Two stations of the coater have upright slot dies. Each die, about 7 kg and 100 °C hot, hangs on an air slide by this carrier. Twelve a year.

From the backing roller's axis (x downstream, z up) and the film's middle (y):

- **Slide:** face at x -85, z 85 to 215; threads M8 at y ±30, z 170, and between them a 10 mm pin standing out 12 mm. It lifts with 314 N.
- **Die:** an insulating plate lies between, its back at x -43, z 75 to 125. Two M8 screws at y ±81, z 106 reach 22 mm past it, and two 6 mm dowels at y ±54, z 106 reach 9 mm past it.
- **Micrometer yoke:** rests on top at z 260 and against the front at x -60, above z 215. Its two M8 screws at x -72.5, y ±70 reach 15 mm down past z 260.
- **Cheeks:** 206 mm apart.

The lip must be levelled once against the roller. After cleaning, the die must return to the same height, yet be free to lengthen with heat.

The slide lifts this part with every stroke, so it is aluminium: 2.8 kg, where steel would be 8 kg. It is milled from 6061 plate, with the die's seat, its slot and the pin's bore in one set-up, so they stay true to each other.

- **Shape:** 190 mm wide, which leaves 8 mm to each cheek. The upper part is 25 mm thick, from the slide to the yoke. The lower part is 42 mm thick and brings the seat out to the die.
- **Levelling:** the carrier turns on the slide's pin in a 10 mm bore. Its two 9 mm holes give the M8 screws 0.5 mm each way at 30 mm, so each end of the die can move 0.5 x 95 / 30 = 1.6 mm.
- **Die height:** both dowels lie in one level slot, 6.02 mm high and 10 mm deep. It fixes the height to 0.02 mm. It is 122 mm long, which leaves 4 mm beyond each dowel for growth.
- **Threads:** M8 right through for the die, and two M8, 22 mm deep, in the top for the yoke.

The model, in CadQuery:

```python
"""Die carrier. With its two screws slack it swivels on the slide's pin, until both micrometers stand on the cheeks and the lip is parallel.

The die's dowels lie in its slot, so the die comes back to the same height after cleaning, and is free to grow along it.

x and z are counted from the backing roller's axis, but y from the coater's front: the film's middle is at y 280."""

import cadquery as cq

WEB_Y = 280
TABLE_X, SWIVEL_Z, SWIVEL_D = -85, 170, 10
TABLE_SCREWS = [(WEB_Y + y, SWIVEL_Z) for y in (-30, 30)]
CARRIER_T = 25
YOKE_Z = 260
YOKE_SCREWS = [(TABLE_X + CARRIER_T / 2, WEB_Y + y) for y in (-70, 70)]
DIE_L = 190
DIE_T = 35
DIE_TOP = 125
DIE_1 = WEB_Y + DIE_L / 2
DIE_ROW, INSULATOR_T, INSULATOR_Z = 106, 8, 75  # the row of screws and dowels; the plate between die and carrier
DIE_SEAT, SEAT_TOP = -DIE_T - INSULATOR_T, DIE_TOP + 2
DIE_MOUNTS = [(WEB_Y + s * 81, DIE_ROW) for s in (-1, 1)]
DOWEL_D, DOWEL_L, DOWEL_IN, DOWEL_PLAY = 6, 60, 8, 0.02
DOWEL_SLOT_FLOOR = DOWEL_IN - DOWEL_L - 1  # in the carrier
DOWEL_SLOT = cq.Sketch().rect(2 * 61, DOWEL_D + DOWEL_PLAY).vertices().fillet(DOWEL_D / 2).reset()


def holes(plane, origin, spots, d, depth):
    return cq.Workplane(plane, origin=origin).pushPoints(spots).circle(d / 2).extrude(depth)


face = TABLE_X + CARRIER_T
carrier = (
    cq.Workplane("XZ", origin=(0, DIE_1, 0))
    .polyline([
        (TABLE_X, INSULATOR_Z),
        (DIE_SEAT, INSULATOR_Z),
        (DIE_SEAT, SEAT_TOP),
        (face, SEAT_TOP),
        (face, YOKE_Z),
        (TABLE_X, YOKE_Z),
    ])
    .close()
    .extrude(DIE_L)
    .cut(holes("YZ", (TABLE_X, 0, 0), TABLE_SCREWS, 9, -TABLE_X))
    .cut(holes("YZ", (TABLE_X, 0, 0), [(WEB_Y, SWIVEL_Z)], SWIVEL_D, -TABLE_X))
    .cut(holes("XY", (0, 0, YOKE_Z), YOKE_SCREWS, 8, -22))
    .cut(holes("YZ", (DIE_SEAT, 0, 0), DIE_MOUNTS, 8, -50))
    .cut(
        cq.Workplane("YZ", origin=(DIE_SEAT, WEB_Y, DIE_ROW))
        .placeSketch(DOWEL_SLOT)
        .extrude(DOWEL_SLOT_FLOOR - DIE_SEAT)
    )
)

result = carrier
```
